In a robot's two largest joints the wiring runs through the motor's hollow shaft, which spins at up to 4,850 rpm. A liner must keep the two apart.

Datum: the stop in the output cap.

- The cap grips the liner in a 21.9 mm bore, over the first 7 mm.
- Shaft bore: 24 mm.
- Far end: steadied in a 22.4 mm hole in the encoder; a fixed bush stands 143.5 mm from the stop.
- Plugs up to 17.3 mm across their corners are threaded through.
- The liner turns slowly with the output, and may warm by 40 K.
- No lubrication or upkeep.
- Two per robot, 2,000 a year.

Acetal tube slides well on the encoder's hole and is smooth for the wires, so a sawn and deburred length is all that is needed.

The outside is 22 mm: 0.1 mm of press in the cap, 0.4 mm of play at the far end, and 1 mm of air all round to the spinning shaft. A wall of 1.5 mm leaves a 19 mm bore, which passes the widest plug with 1.7 mm to spare. A thicker wall would take from that; a thinner one would let the long free part bend toward the shaft more easily.

The length is 142.5 mm, which leaves 1 mm to the bush. Warming by 40 K makes acetal grow by about 142.5 × 0.00011 × 40 = 0.6 mm, so the end stays free.

The model, in build123d:

```python
"""Cable sleeve 25."""

from collections import namedtuple
from build123d import *

Unit = namedtuple("Unit", "size ring_d ring_h ring_pcd out_d out_pcd length flex_r screw seat_d hub_d shaft_d shaft_bore seal_d "
                          "collar_d input_seal_d circlip sleeve_d sleeve_wall frame corner_d pilot_d motor_pcd motor_l encoder_d")
UNIT_25 = Unit(25, 110, 20, 102, 85, 77, 34, 31, 4, 92, 60, 30, 24, 40, 35, 45, (28.6, 35, 1.5), 22, 1.5, 76, 89, 50, 70, 88, 58)
ADAPTER_T = 6
ADAPTER_SPIGOT = 6
CAP_H = 16
SLEEVE_STOP = 4
BUSH_SEAT = 2.5
SLEEVE_GAP = 1


def prism(size, start, end, spots=((0, 0),), plane=Plane.XY, mode=Mode.ADD):
    """Extrudes a circle of that diameter, or a rectangle (length, width, corner), at each spot."""
    with BuildSketch(plane.offset(start)) as outline:
        with Locations(*spots):
            if not isinstance(size, tuple):
                Circle(size / 2)
            elif size[2:] == (size[1] / 2,):
                SlotOverall(*size[:2])
            elif len(size) == 3:
                RectangleRounded(*size)
            else:
                Rectangle(*size)
    extrude(outline.sketch, end - start, dir=plane.z_dir, mode=mode)


def hollow(size, start, end, spots=((0, 0),), plane=Plane.XY):
    prism(size, start, end, spots, plane, Mode.SUBTRACT)


def output_face(unit):
    return ADAPTER_T + unit.length


def sleeve_length(unit):
    return unit.motor_l - BUSH_SEAT - SLEEVE_GAP + ADAPTER_SPIGOT + output_face(unit) + CAP_H - SLEEVE_STOP


unit = UNIT_25
bore = unit.sleeve_d - 2 * unit.sleeve_wall
outside = unit.sleeve_d
width = sleeve_length(unit)

with BuildPart() as piece:
    prism(outside, 0, width)
    hollow(bore, 0, width)

result = piece.part
```
